- Job: joins two sealed tubes of an underwater grabber, and holds the wrist's motor and rear bearing.
- Datum: the rear tube ends at z = 0, the front tube begins at z = 16; forward is positive.
- Tubes: 60 outside, 50 bore, widened to 51.6 for the first 9 mm and tapering to 11.5. Each has three M4 screws, 5.5 from its end, at 30°, 150° and 270°. Seals: O-rings 46 × 2.5.
- Motor: 28 across, face at z = -10, pilot 14, four M2.5 screws on a 20 circle. It enters from behind with a 13.5 mm drive hub on its shaft, which turns up to z = 25.
- Bearing: 12 × 28 × 8, front face at z = 36, pushed rearward with 1,200 N.
- Slip ring: two M3 screws on a 39 circle at z = 36.
- A 4 mm lead passes through.
- Torque 4 N m; 3 MPa of sea water outside. 15 a year.

Motor and bearing must share an axis, so one turned piece of 6061 holds both, and pilot and bearing seat are bored in one chucking.

Each end is a spigot 20 mm long. It follows the tube: 51.5 at the screws, then 49.95 with the O-ring groove. The ring therefore never rubs over the screw holes on its way in. Those holes lie outside the seals, so they are blind.

The motor sits in a 29 mm pocket against a 6 mm wall. The 14 mm pilot hole also lets the drive hub through, so motor and hub go in as one. Ahead of it is a 25 mm chamber where the hub turns freely.

That chamber leaves a shoulder behind the 28 mm seat. It has 125 mm² for the thrust of 1,200 N, which is 9.6 MPa.

The lead's way is a 5 mm hole, 18.5 off the axis. It leaves 2 mm of wall to the bearing seat, 1.5 mm to the motor's pocket and 2 mm to the O-ring grooves, and passes between the screws.

The part in FreeCAD (millimetres):

```python
"""Grabber bulkhead."""

import math
import FreeCAD as App
import Part
from FreeCAD import Vector

Z = Vector(0, 0, 1)
PITCH = {2: 0.4, 2.5: 0.45, 3: 0.5, 4: 0.7, 5: 0.8, 6: 1}
CLEAR = {2: 2.4, 2.5: 2.9, 3: 3.4, 4: 4.5, 5: 5.5, 6: 6.6}


def half_section(profile):
    """Points in the XZ plane of a turned profile of (diameter, z, chamfer), with its chamfers."""
    points, out = [Vector(p[0] / 2, 0, p[1]) for p in profile], []
    for k, p in enumerate(points):
        size = profile[k][2] if len(profile[k]) > 2 else 0
        if size:
            for q in (points[k - 1], points[(k + 1) % len(points)]):
                out.append(p + (q - p).normalize() * size)
        else:
            out.append(p)
    return out


def turned(profile):
    points = half_section(profile)
    face = Part.Face(Part.makePolygon(points + points[:1]))
    return face.revolve(Vector(0, 0, 0), Z, 360)


def plain(points, along, d, depth):
    """Drilled holes."""
    return [Part.makeCylinder(d / 2, depth, p, along) for p in points]


def tapped(points, along, d, depth, core=None):
    """Tapped holes: blind, with the core two pitches deeper unless given, ending in the drill's point."""
    core = core or depth + 2 * PITCH[d]
    core_d = d - PITCH[d]
    tools = []
    for p in points:
        # starts 1 mm outside the surface
        tool = turned([(0, -1), (d, -1), (d, depth), (core_d, depth), (core_d, core), (0, core + 0.3 * core_d)])
        tool.Placement = App.Placement(p, App.Rotation(Z, along))
        tools.append(tool)
    return tools


def polar(radius, angle, z=0):
    return Vector(radius * math.cos(math.radians(angle)), radius * math.sin(math.radians(angle)), z)


def circle(diameter, count, z=0, start=0):
    return [polar(diameter / 2, start + 360 * k / count, z) for k in range(count)]


def seal_groove(d, bottom, z, width):
    """An O-ring groove in a turned profile that runs toward +z; a negative width where it runs back."""
    return [(d, z - width / 2), (bottom, z - width / 2), (bottom, z + width / 2), (d, z + width / 2)]


GRABBER_D = 60
TIGHT = 0.01  # an N7 seat for a small bearing's outer ring
PLUG_D = 49.95
PLUG_L = 20
PLUG_SCREW = 5.5
PLUG_SEAL = 15.5
PLUG_SCREWS = (30, 150, 270)
TUBE_ENTRY, TUBE_RAMP = 51.6, (9, 11.5)  # wider than the O-ring, which meets the bore only beyond the screw holes
PLUG_NECK = TUBE_ENTRY - 0.1
BULKHEAD_T = 16


def plug(z, way):
    """The spigot that closes a grabber tube, from a shoulder at z, with its groove for an O-ring 46 x 2.5. Shoulders are left bare, so that one anode guards the whole body."""
    points = [(GRABBER_D, z, 0.4), (PLUG_NECK, z), (PLUG_NECK, z + way * TUBE_RAMP[0]), (PLUG_D, z + way * (TUBE_RAMP[1] - 0.2)),
              *seal_groove(PLUG_D, 46, z + way * PLUG_SEAL, way * 3.4), (PLUG_D, z + way * PLUG_L, 0.8)]
    return points[::way]


def plug_holes(z, way):
    tools = []
    for a in PLUG_SCREWS:
        tools += tapped([polar(PLUG_NECK / 2, a, z + way * PLUG_SCREW)], polar(-1, a), 4, 7, core=9.5)
    return tools


TAIL_BEARING = (12, 28, 8)
SLIP_RING_PCD = 39
BULKHEAD_FACE, MOTOR_WALL, MOTOR_PILOT, CHAMBER_D, WRIST_MOTOR_PCD = BULKHEAD_T + PLUG_L, (-10, -4), 14, 25, 20
TAIL_SHOULDER = BULKHEAD_FACE - TAIL_BEARING[2]
GRABBER_BULKHEAD = [(29, -PLUG_L, 0.5), *plug(0, -1), *plug(BULKHEAD_T, 1), (TAIL_BEARING[1] - TIGHT, BULKHEAD_FACE, 0.4), (TAIL_BEARING[1] - TIGHT, TAIL_SHOULDER), (CHAMBER_D, TAIL_SHOULDER),
                    (CHAMBER_D, MOTOR_WALL[1]), (MOTOR_PILOT, MOTOR_WALL[1]), (MOTOR_PILOT, MOTOR_WALL[0], 0.3), (29, MOTOR_WALL[0])]
WRIST_MOTOR_HOLES = plain(circle(WRIST_MOTOR_PCD, 4, MOTOR_WALL[0], 45), Z, CLEAR[2.5], MOTOR_WALL[1] - MOTOR_WALL[0])
SLIP_RING_HOLES = tapped(circle(SLIP_RING_PCD, 2, BULKHEAD_FACE), -Z, 3, 9)
BULKHEAD_WAY = Vector(0, 18.5, BULKHEAD_FACE)
BULKHEAD_HOLES = plug_holes(0, -1) + plug_holes(BULKHEAD_T, 1) + WRIST_MOTOR_HOLES + SLIP_RING_HOLES + plain([BULKHEAD_WAY], -Z, 5, BULKHEAD_FACE + PLUG_L)

result = turned(GRABBER_BULKHEAD).cut(BULKHEAD_HOLES)
Part.show(result)
```
